Two 4 mm leads cross a robot's swinging wrist in a U-shaped loop. They roll on and off a drum that turns with the wrist, ±135°. Design the drum.
- Datum: the swing axis on the steel journal's end face; 0° is toward the lead clamp.
- Journal: M3 threads at 0° and 180° on a 42 mm circle. Four M3 cap heads, 5.5 mm wide and 3 mm high, stand on the face on a 53 mm circle from 45°.
- Loop radius at the leads' centres: 29 mm; leads 14 and 18.5 mm above the face.
- With the wrist straight the leads meet the drum at 145°, counted anticlockwise from the clamp as one looks at the face.
- Clamp at 0°: 8 mm wide, radius 17.5 to 32.5 mm, held by the M3 screw there.
- An M16 connector is fixed in the middle by a nut; its 19 mm plug sends the leads out sideways to the clamp.
- Height available: 29 mm.
- 100 a year; the leads must not chafe.

The drum is thin-walled, has rims at both ends and is broken open on one side. That would take several set-ups on a mill, and 100 a year don't carry a mould. Printed from PA12 powder it comes out in one piece, and tumbling smooths it for the leads.

The leads' centres run at 29 mm, so the drum is 54 mm across. Its 64 mm rims keep both leads between 3 and 22 mm of height, and the whole is 24 mm high. The wall is 2 mm.

At the ends of travel the leads lie 10° and 280° round the drum. That leaves a sector free, and there the wall is cut away for about 65°, the clamp's place included, so that the leads can pass from plug to clamp. A gap that begins at 285°, just past the rolling leads, is too wide, as nothing in it holds the leads in: on a half circle of 14.5 mm radius from clamp to plug they bulge 1.4 mm into the way of the rolling leads, and chafe on them in the last 6° before 280°. So the wall runs on to 305°. The connector is turned, before its nut is tightened, until the plug's outlet points to 294°, and the leads are bent to a radius of 13 mm straight from the clamp, which leaves 5 mm between them and the rolling leads. They pass 2 mm inside the wall's end. If they spring outward, it stops them at a radius of 14.5 mm, still 4 mm clear. The 3 mm floor holds the connector. Four 6.5 mm holes in it take the journal's screw heads, so the drum sits flat.

CAD program (build123d, mm):

```python
"""Lead drum. The clamp stands on +x, in a gap of the wall that lets the leads out from the plug. The heads of the screws of the journal, here called trunnion, lie in the floor."""

import math
from build123d import *

CLEAR = {3: 3.4, 4: 4.5, 5: 5.5, 6: 6.6, 8: 9, 10: 11, 12: 13.5, 16: 18, 20: 22}  # ISO 273, medium
HEAD = {3: 5.5, 4: 7, 5: 8.5, 6: 10, 8: 13, 10: 16, 12: 18, 16: 24}  # ISO 4762


def polar(radius, angle):
    return radius * math.cos(math.radians(angle)), radius * math.sin(math.radians(angle))


def beside(angle, along, across):
    """So far along the radius at that angle, and so far anticlockwise from it."""
    cos, sin = polar(1, angle)
    return along * cos - across * sin, along * sin + across * cos


def ring(pcd, count, first=0):
    return [polar(pcd / 2, first + 360 * k / count) for k in range(count)]


CENTRE = [(0, 0)]
LOOP_R = 29
LOOP_CLAMP = (15, 8, 19)
LOOP_SCREW_R = 21
LEAD_D = 4
DRUM_ANGLE, DRUM_FLOOR, DRUM_H, DRUM_WALL, DRUM_FLANGE, DRUM_GAP = -55, 3, 24, 2, 64, 55  # at the range's ends the leads lie 10 and 280 degrees round the drum; the wall runs on to 305, and keeps the leads from plug to clamp out of their way
WRIST_SOCKET_THREAD = 16
TRUNNION_BOLTS_AT = ring(53, 4, DRUM_ANGLE + 45)


def corners(profile):
    """A turned profile as (radius, z) points, with its chamfers cut."""
    points, out = [Vector(p[0] / 2, p[1]) for p in profile], []
    for k, (here, given) in enumerate(zip(points, profile)):
        ways = (points[k - 1] - here, points[(k + 1) % len(points)] - here)
        out += [here + way.normalized() * given[2] for way in ways] if len(given) > 2 else [here]
    return [(p.X, p.Y) for p in out]


def half_section(profile):
    return Plane.XZ * Face(Wire.make_polygon(corners(profile)))


def rod(d, low, high, at=CENTRE, mode=Mode.ADD):
    with Locations(*[(x, y, (low + high) / 2) for x, y in at]):
        Cylinder(d / 2, high - low, mode=mode)


def bore(d, low, high, at=CENTRE):
    rod(d, low, high, at, Mode.SUBTRACT)


outside = 2 * LOOP_R - LEAD_D
inside, lip = outside - 2 * DRUM_WALL, DRUM_H - DRUM_WALL
with BuildPart() as drum:
    revolve(half_section([(WRIST_SOCKET_THREAD + 0.4, 0), (DRUM_FLANGE, 0, 0.5), (DRUM_FLANGE, DRUM_FLOOR, 0.5), (outside, DRUM_FLOOR), (outside, lip), (DRUM_FLANGE, lip, 0.5),
                          (DRUM_FLANGE, DRUM_H, 0.5), (inside, DRUM_H, 0.5), (inside, DRUM_FLOOR), (WRIST_SOCKET_THREAD + 0.4, DRUM_FLOOR)]), Axis.Z)
    with BuildSketch(Plane.XY.offset(DRUM_FLOOR)):
        Polygon((0, 0), polar(DRUM_FLANGE, -DRUM_GAP), (DRUM_FLANGE, LOOP_CLAMP[1] / 2 + 0.3), (0, LOOP_CLAMP[1] / 2 + 0.3), align=None)
    extrude(amount=DRUM_H, mode=Mode.SUBTRACT)
    bore(HEAD[3] + 1, 0, DRUM_FLOOR + 1, [beside(-DRUM_ANGLE, *at) for at in TRUNNION_BOLTS_AT])
    bore(CLEAR[3], 0, DRUM_FLOOR, ring(2 * LOOP_SCREW_R, 2))

result = drum.part
```
